We need the dry housing for the battery of an underwater drone, 300 a year. Measure everything from the shoulder of its lid, which closes the rear end.

- Lid: a plug 62.84 across and 21 long. It has two O-rings of 60 bore and 2 cord within the first 9 mm, then an M62 x 1.5 thread from 13 to 21.
- Front: a 6061-T6 stub, 68 outside, with its face at 292 and a seat 64.15 across and 3 deep. The joint must be permanent and tight.
- Battery: 57.2 across. It starts at 22.7 and slides on through the front end into the stub.
- Outside: ribs of other pieces slide over it; the tightest has a bore of 69.2.

Outside is sea water at up to 3.1 MPa, inside is air. The user opens the lid at every battery change.

The stub is 6061-T6 and the joint must be permanent, so the tube is turned from the same alloy and welded on.

A 58 bore gives the battery 0.8 of play in diameter. The outside is 68, flush with the stub and clear of the ribs. The 5 mm wall sees 2 x 3.1 x 34²/(34² − 29²) = 23 MPa, low enough for metal softened by the weld.

The lid sets that wall. Its seal land needs a 63 bore, which leaves 2.5 mm and 44 MPa. The land runs 11 deep, the M62 x 1.5 thread follows to 21, and a 3 mm relief lets the threading tool run out.

The mouth opens to 64.2 over 1.2 mm. The O-rings measure 64 before they are squeezed, so they enter without being cut. At the front a 64 spigot, 2.8 long, centres the tube in the stub for welding. The rear edge has a 0.5 chamfer to lead the ribs on.

The model, in build123d:

```python
"""Battery tube. Along z from its rear end, on which the lid's shoulder rests."""

from build123d import *

TUBE_R, TUBE_BORE_R, STUB_X, TUBE_END_X, SPIGOT_R, SPIGOT_L = 34, 29, 100, -192, 32, 3
LID_LAND = 11
LID_THREAD = 10
LID_SEAL_R = 31.5
LID_THREAD_R = 31
Y = Vector(0, 1, 0)
Z = Vector(0, 0, 1)


def loop(plane, *runs):
    """A closed wire: a run of two points is a line, a longer one a spline, and lines close the gaps."""
    runs = [[plane.from_local_coords(p) for p in (run if isinstance(run, list) else [run])] for run in runs]
    edges = []
    for run, following in zip(runs, runs[1:] + runs[:1]):
        if len(run) > 1:
            edges.append(Edge.make_spline(run) if len(run) > 2 else Edge.make_line(*run))
        if (run[-1] - following[0]).length > 1e-6:
            edges.append(Edge.make_line(run[-1], following[0]))
    return Wire(edges)


def turned(axis, *runs):
    """An outline of (radius, height) turned about an axis."""
    radial = Z if abs(axis.direction.Z) < 0.5 else Y
    plane = Plane(axis.position, x_dir=radial, z_dir=radial.cross(axis.direction))
    return Solid.revolve(Face(loop(plane, *runs)), 360, axis)


TUBE_L = STUB_X - TUBE_END_X
LID_L = LID_LAND + LID_THREAD
LID_RELIEF = 3
TUBE_MOUTH = [(LID_SEAL_R + 0.6, 0), (LID_SEAL_R, 1.2), (LID_SEAL_R, LID_LAND), (LID_THREAD_R, LID_LAND), (LID_THREAD_R, LID_L), (LID_THREAD_R + 0.2, LID_L), (LID_THREAD_R + 0.2, LID_L + LID_RELIEF), (TUBE_BORE_R, LID_L + LID_RELIEF)]
TUBE_END = [(TUBE_R - 0.5, 0), (TUBE_R, 0.5)]  # it leads the ribs on
TUBE_SPIGOT = [(SPIGOT_R - 0.5, TUBE_L + SPIGOT_L - 0.2), (SPIGOT_R, TUBE_L + SPIGOT_L - 0.7), (SPIGOT_R, TUBE_L), (TUBE_R, TUBE_L)]

with BuildPart() as tube:
    add(turned(Axis.Z, *TUBE_END[::-1], *TUBE_MOUTH, (TUBE_BORE_R, TUBE_SPIGOT[0][1]), *TUBE_SPIGOT))

result = tube.part
```
